The output shaft of a pneumatic quarter-turn actuator needs a radial bearing where it passes through the aluminium roof.

The hole in the roof is reamed to 17 mm and is 11.5 mm long; the shaft is 13.94 mm. A washer's spigot enters the hole by 1 mm at each end, and an O-ring of 1.8 mm cord shares the hole above the bearing. The bearing goes in from above and must stay put.

At the end of each stroke a stop screw catches the shaft close below the roof. With air at 8 bar this puts 5.4 kN on the bearing, and it stays there as long as the air does. Movement is 90°, slow, with grease applied once for life, at 0 to 50 °C.

The load stands for hours, so creep decides the material. Over 14 × 7 mm of projected area, 5.4 kN is 55 MPa, too much for a plastic bush to hold for long. Phosphor bronze carries it and runs well on greased steel.

The bush is turned from bar, 7 mm long, which leaves room for the O-ring and both spigots. Its outside is 17.03 mm, a 0.03 mm press in the reamed hole, so it needs no other fixing. The bore is made 14.03 mm and closes to about 14 mm when pressed in, leaving some 0.06 mm of running clearance without reaming afterwards. A 0.4 mm chamfer on the lower outer edge starts it squarely in the hole.

The part in build123d (millimetres):

```python
"""Upper bearing. Takes the stop's reaction, 5.4 kN at 8 bar. Its bore closes to size as it is pressed in."""

from build123d import *

LEAD_IN = (0.4, 0.7)  # only the first is used here, for the 45 degree chamfer on the bush's lower outer edge
SHAFT_D = 14
UPPER_D = 17
UPPER_L = 7
UPPER_TIGHT = 0.03


def turned(profile, axis=Axis.Z, mode=Mode.ADD, rounded=(), radius=0):
    """Revolves a closed outline of (radius, place along the axis); the corners listed under rounded take the radius."""
    place = lambda r, z: Plane(axis.position, z_dir=axis.direction).from_local_coords((r, 0, z))
    outline = Face(Wire.make_polygon([place(*p) for p in profile]))
    if rounded:
        outline = outline.fillet_2d(radius, [outline.vertices().sort_by_distance(place(*p))[0] for p in rounded])
    revolve(outline, axis, mode=mode)


def ring(inner, outer, start, end, axis=Axis.Z, mode=Mode.ADD):
    turned([(inner / 2, start), (outer / 2, start), (outer / 2, end), (inner / 2, end)], axis, mode)


with BuildPart() as bush:
    ring(SHAFT_D + UPPER_TIGHT, UPPER_D + UPPER_TIGHT, 0, UPPER_L)
    chamfer(bush.edges().group_by(Axis.Z)[0].sort_by(SortBy.RADIUS)[-1], LEAD_IN[0])

result = bush.part
```
